- Seals the foot of a servo motor's connector box to the flat top of the motor frame; oil mist, coolant splash, frame up to 90 °C.
- Datum: the connector's axis; x along the motor, y across.
- Box foot: x from -28.5 to 20.2 mm, 40.5 mm wide, corners rounded by 3 mm. Blind casting pockets open into it near the corners.
- Leads rise through a rubber sleeve with a 19 mm rim at x = -14.5.
- An earth terminal is screwed to the frame at (3.4, -7.5), on an 8 mm lock washer, in a window at x = 3.4, 8.6 mm wide and 23.6 mm long across the motor.
- Four M3 screws, with their heads inside the box, at (-6, ±12.8) and (12.7, ±4.5).
- The joint closes to 0.4 mm.
- 3,000 a year.

All the screws start inside the box, so only the outer edge has to keep water out. I still make the gasket cover the whole foot. A narrow frame of rubber would have to wind between the blind pockets and the edge, while a full sheet simply closes the pockets and lies flat by itself during assembly.

It is nitrile, 0.5 mm thick, squeezed by a fifth to 0.4 mm, and cut on a steel-rule die in one stroke.

The lead opening is 21 mm, 1 mm clear of the sleeve's rim all round, so the rim is not trapped. It leaves 3.5 mm of rubber at the nose of the box, the narrowest place in the seal. The earth window is cut to its full size, because the terminal's washer must touch bare metal. That alone is not enough: the plain window would clear the washer by only 0.3 mm, and the squeezed rubber spreads by 0.5 to 1 mm at its edge, so it could get under the washer and spoil the earth. An 11 mm hole therefore widens the window round the washer and leaves 1.5 mm there. Both ends of the window have one, at (3.4, ±7.5), so that the gasket can be laid either way up. The webs between the openings are 2.6 to 3.6 mm wide, enough to handle the gasket without tearing. Four 3.4 mm holes pass the screws and keep it in place.

The part in OpenSCAD (millimetres):

```openscad
// Box gasket.

$fn = 96;

M3_CLEARANCE = 3.4;
BOX_W = 40.5;
BOX_NOSE = 28.5;
BOX_CORNER = 3;
BOX_SCREWS = [[-6, 12.8], [-6, -12.8], [12.7, 4.5], [12.7, -4.5]];
EARTH_AT = [3.4, -7.5];  // the earth terminal is screwed to the frame, in a window of the floor
EARTH_WINDOW_W = 8.6;
SLEEVE_AT = -14.5;
SLEEVE_RIM_D = 19;
THIN_GASKET = 0.5;
BOX_WINDOW_D = SLEEVE_RIM_D + 2;
EARTH_HOLE_D = 11;  // keeps the squeezed rubber off the 8 mm earth washer
EARTH_HOLES = [EARTH_AT, [EARTH_AT[0], -EARTH_AT[1]]];  // at both ends of the window, so that either side may lie up

module outline() {
    translate([-BOX_NOSE + BOX_CORNER, -BOX_W / 2 + BOX_CORNER])
        offset(r = BOX_CORNER)
            square([BOX_NOSE + BOX_W / 2 - 2 * BOX_CORNER, BOX_W - 2 * BOX_CORNER]);
}

module holes(diameter, places) {
    for (place = places)
        translate(place)
            circle(d = diameter);
}

linear_extrude(THIN_GASKET)
    difference() {
        outline();
        holes(BOX_WINDOW_D, [[SLEEVE_AT, 0]]);
        holes(M3_CLEARANCE, BOX_SCREWS);
        holes(EARTH_HOLE_D, EARTH_HOLES);
        hull()
            holes(EARTH_WINDOW_W, EARTH_HOLES);
    }
```
